Design the pin on which a 1.5 m lifting boom swings.

It passes through a fork of two steel cheeks, each 8 mm thick with a reamed 20 mm hole, 50 mm apart inside. Between them is the boom's eye with two flanged bronze bushes, 20 mm bore and 20 mm long, one at each side. The eye has 0.8 mm of side play, and the pin's fastening must not take it away by squeezing the cheeks.

The boom swings 58° at up to 12° a second, some hundreds of times a shift. With the lift stalled at its lowest, the pin carries 3.7 kN. There is cement dust about. It must come out with ordinary spanners. 300 are needed each year.

Squeezed cheeks would jam the boom, so the pin has a shoulder for its nut. The 19.95 mm shank is 66 mm long, exactly the fork's outside width of 50 + 2 × 8. Beyond it comes an M16 end, 25 mm long, with room for a washer and a locknut. The washer stops on the shoulder.

Each bush takes half of 3.7 kN, or 1,850 / (20 × 20) = 4.6 MPa, a mild pressure for slow swinging. The pin bends over some 14 mm from cheek to bush, which makes about 34 MPa.

C45 gives a harder running surface than mild steel. Turning from hexagon bar, 25 mm across flats, leaves an 8 mm head for the second spanner without any milling. The shank's 0.05 mm of clearance lets it slide in by hand. Blackening keeps that fit, which plating or paint would change.

The part in build123d (millimetres):

```python
"""Pivot pin."""

import math
from build123d import *

PLATE = 8  # gussets, cheeks and lugs
THRUST_BEARING = dict(bore=20, od=35, width=10, ball=5.56, balls=13)  # 51104
BUSH_FLANGE = 3
RUN_FIT = 0.05
FRAME_W = 50
BOOM = 40
PIN_D, EYE_PIN_D, PIN_HEAD_H = 20, 16, 8  # the pivot, and the pins of both rod ends and of the rear eye
GRIP = dict(bore=63, stroke=160, body=281, cap=40.5, square=75, pitch=56.5, screw=8, collar=45, nose=27, rod=20, out=37, thread=16, thread_l=32, rear_port=-90)  # the clamp's air cylinder; here only the "stem" pin's grip is worked out from it
SPACER_L, SWIVEL_CAP_H = 145, 30
THRUST_RECESS = 3
STEM_FLOAT = 0.6
SWIVEL_CAP_Z = GRIP["body"] + SPACER_L
STEM_Z = SWIVEL_CAP_Z + THRUST_RECESS - THRUST_BEARING["width"]
STEM_GRIP = SWIVEL_CAP_Z + SWIVEL_CAP_H + BUSH_FLANGE + STEM_FLOAT - STEM_Z
PINS = {
    "pivot": dict(d=PIN_D, grip=FRAME_W + 2 * PLATE, thread=16, pitch=2, thread_l=25, flats=25),
    "rear": dict(d=EYE_PIN_D, grip=FRAME_W + 2 * PLATE, thread=12, pitch=1.75, thread_l=19, flats=22),
    "boom": dict(d=EYE_PIN_D, grip=BOOM + 2 * PLATE, thread=12, pitch=1.75, thread_l=19, flats=22),
    "stem": dict(d=THRUST_BEARING["bore"], grip=STEM_GRIP, thread=16, pitch=2, thread_l=36, flats=30),
}


def half_section(profile):
    """A turned outline, given as (diameter, z)."""
    with BuildSketch(Plane.XZ) as section:
        Polygon(*[(d / 2, z) for d, z in profile], align=None)
    return section.sketch


def hexagon(flats, plane=Plane.XY):
    with BuildSketch(plane) as section:
        RegularPolygon(flats / 2, 6, major_radius=False)
    return section.sketch


def thread_relief(pitch):
    return math.ceil(1.5 * pitch)


def threaded_end(d, pitch, shoulder, end):
    """Relief, thread and chamfer from a shoulder to the end of a pin, as (diameter, z)."""
    root, relief = round(d - 1.5 * pitch, 1), thread_relief(pitch)
    return [(root, shoulder), (root, shoulder + relief), (d, shoulder + relief), (d, end - (d - root) / 2), (root, end)]


def pin_profile(d, grip, thread, pitch, thread_l, flats):
    """From under the head. The nut seats on the shoulder, so the fork isn't squeezed."""
    return [(d - RUN_FIT, 0), (d - RUN_FIT, grip - 0.5), (d - RUN_FIT - 1, grip), *threaded_end(thread, pitch, grip, grip + thread_l)]


sizes = PINS["pivot"]
head = PIN_HEAD_H

profile, flats = pin_profile(**sizes), sizes["flats"]
with BuildPart() as pin:
    extrude(hexagon(flats), amount=-head)
    revolve(half_section([(0, -head), (flats - 1, -head), (flats + 7, 2 - head), (flats + 7, 0), (0, 0)]), Axis.Z, mode=Mode.INTERSECT)
    revolve(half_section([(0, 0), *profile, (0, profile[-1][1])]), Axis.Z)

result = pin.part
```
